- Weather cap over a satellite antenna on a field drone. The signal comes from the whole sky and must pass through it.
- Datum: centre of the antenna board's underside, z up.
- The board is 67 mm square, with corners of 6 mm radius, and 1.2 mm thick. On it stands a 44 mm square patch, up to z 12.
- The board lies on a mast's rim, 69.8 mm square with corners of 6 mm radius, whose upright edge runs down to z -5.
- Screws of 2.9 mm come up from below at 28.5 mm each side of the centre, through 3.3 mm holes in the rim and board. They reach 8.8 mm above the board, and this part must also clamp the board.
- Sun, rain, pesticide and a hose from any side.
- Two per drone, 600 a year.

Metal would blind the antenna, so this is a plastic cap, and ASA stands the sun. At 600 a year, with screw bosses inside, I mould it.

The cap is 74 mm square and 36 mm high with a 1.6 mm wall. Its skirt reaches 5 mm below the board and overlaps the mast's rim with a gap of 0.2 to 0.7 mm along the sides, so water running down drips off outside the joint. The cap's corner radius is 8 mm, which leaves just over 0.25 mm at the corners. With 8.4 mm the gap there would narrow to 0.1 mm, less than two mouldings of this size can stray, and the cap might jam on the rim. The gap is open to a hose from below, and so are the 3.3 mm holes round the screws. So each screw goes in with a dab of polyurethane sealant under its head, and once the screws are tight, a bead of the same closes the skirt's mouth all round. To take the cap off, the bead is cut with a knife. The sides draft by about 3°, and the top slopes off to a small flat, so little water stands over the antenna. The inside of the roof is about 17 mm above the patch.

Two 6 mm bosses come down from the roof and stop on the board. Tightening the screws from below clamps the board between boss and rim, and leaves no hole on the weather side. The pilot holes are 23 mm deep, though the screws need only 9 mm. With 12 mm holes the bosses would be solid for 11 mm above them and four times as thick as the roof, and would mould with voids and sink marks. The deep holes leave 2.2 mm of roof over their middle, and 1.5 mm where the roof's slope comes nearest. The bosses' walls are 1.8 to 2.2 mm thick, still a little more than the roof, so a shallow sink may show outside; it harms nothing.

The part in build123d (millimetres):

```python
"""Radome. It is drawn in its place on the drone: the brief's datum lies at (367, 0, 646)."""

import math
from functools import cache
from build123d import *

SUB = Mode.SUBTRACT
inside_r, room_corner = 1.2, 1.7  # where the walls of a moulding meet inside: half the wall or more; the least radius between its upright walls
mast_x = 367
mast_rim = 646
radome_size = 74
radome_z = (641, 677)
radome_screws = [(mast_x, -28.5), (mast_x, 28.5)]
radome_wall = 1.6
antenna_t = 1.2


def oblong(w, h, r, x=0, y=0):
    return [(x + i * w / 2, y + j * h / 2, r) for i, j in ((-1, -1), (1, -1), (1, 1), (-1, 1))]


def outline(points, inset=0, least=0.4):
    """A face through corners (x, y) or (x, y, radius), its sides moved in by inset: one size, or one for each side. No radius shrinks below least."""
    count, corners = len(points), [Vector(*p[:2]) for p in points]
    turn = math.copysign(1, sum(a.cross(b).Z for a, b in zip(corners, corners[1:] + corners[:1])))
    insets = inset if isinstance(inset, list) else [inset] * count
    ways = [(b - a).normalized() for a, b in zip(corners, corners[1:] + corners[:1])]
    edges, ends = [], []
    for k, (corner, after) in enumerate(zip(corners, ways)):
        before = ways[k - 1]
        bend = before.cross(after).Z
        corner += (after * insets[k - 1] - before * insets[k]) * (turn / bend)
        if len(points[k]) < 3:
            ends.append((corner, corner))
            continue
        r = max(points[k][2] - math.copysign(1, bend * turn) * min(insets[k - 1], insets[k]), least)
        half = math.acos(before.dot(after)) / 2
        ends.append((corner - before * (r * math.tan(half)), corner + after * (r * math.tan(half))))
        edges.append(Edge.make_three_point_arc(ends[k][0], corner + (after - before).normalized() * (r / math.cos(half) - r), ends[k][1]))
    edges += [Edge.make_line(a[1], b[0]) for a, b in zip(ends, ends[1:] + ends[:1])]
    return Face(Wire(edges))


def level(face, z):
    return face.moved(Location((0, 0, z)))


def joined(faces):
    return Solid.make_loft([f.outer_wire() for f in faces], ruled=True)


def rim_at(solid, z):
    return solid.edges().filter_by(lambda e: abs(e.bounding_box().min.Z - z) + abs(e.bounding_box().max.Z - z) < 0.01)


def eased(solid, *zs):
    """The solid with its rims at these heights rounded."""
    return solid.fillet(inside_r, [edge for z in zs for edge in rim_at(solid, z)])


def stack(points, *levels, rounded=(), least=0.4):
    """A drafted solid: the outline at each (height, inset). As the room in a moulding, it has round corners at the levels whose numbers stand in rounded."""
    solid = joined([level(outline(points, inset, room_corner if rounded else least), z) for z, inset in levels])
    return eased(solid, *[levels[k][0] for k in rounded]) if rounded else solid


def half_section(points):
    """A face through (radius, z), to revolve about Z."""
    return Plane.XZ * outline(points)


def spun(points, x=0, y=0):
    return Solid.revolve(half_section(points), 360, Axis.Z).moved(Location((x, y, 0)))


def peg(x, y, z0, d0, z1, d1):
    return spun([(0, z0), (d0 / 2, z0), (d1 / 2, z1), (0, z1)], x, y)


def radome_body(inset=0, rounded=()):
    """Its corner radius keeps the skirt 0.25 clear of the corners of the mast's rim."""
    low, high = radome_z
    return stack(oblong(radome_size, radome_size, 8, mast_x), (low - inset, inset - 0.1), (high - 11 - inset / 2, inset + 1.4), (high - 5 - inset, 7 + inset / 2), (high - inset, 24), rounded=rounded)


@cache
def make_radome():
    """Once it is screwed down, a bead of sealant closes the skirt's mouth."""
    with BuildPart() as radome:
        add(radome_body())
        add(radome_body(radome_wall, rounded=(1, 2)), mode=SUB)
        for x, y in radome_screws:
            foot = mast_rim + antenna_t
            add(peg(x, y, foot, 6, radome_z[1], 6.8) & radome_body(1))
            add(peg(x, y, foot, 2.4, foot + 23, 2.2), mode=SUB)  # far deeper than the screw, so that no thick core is left under the roof
    return radome.part


result = make_radome()
```
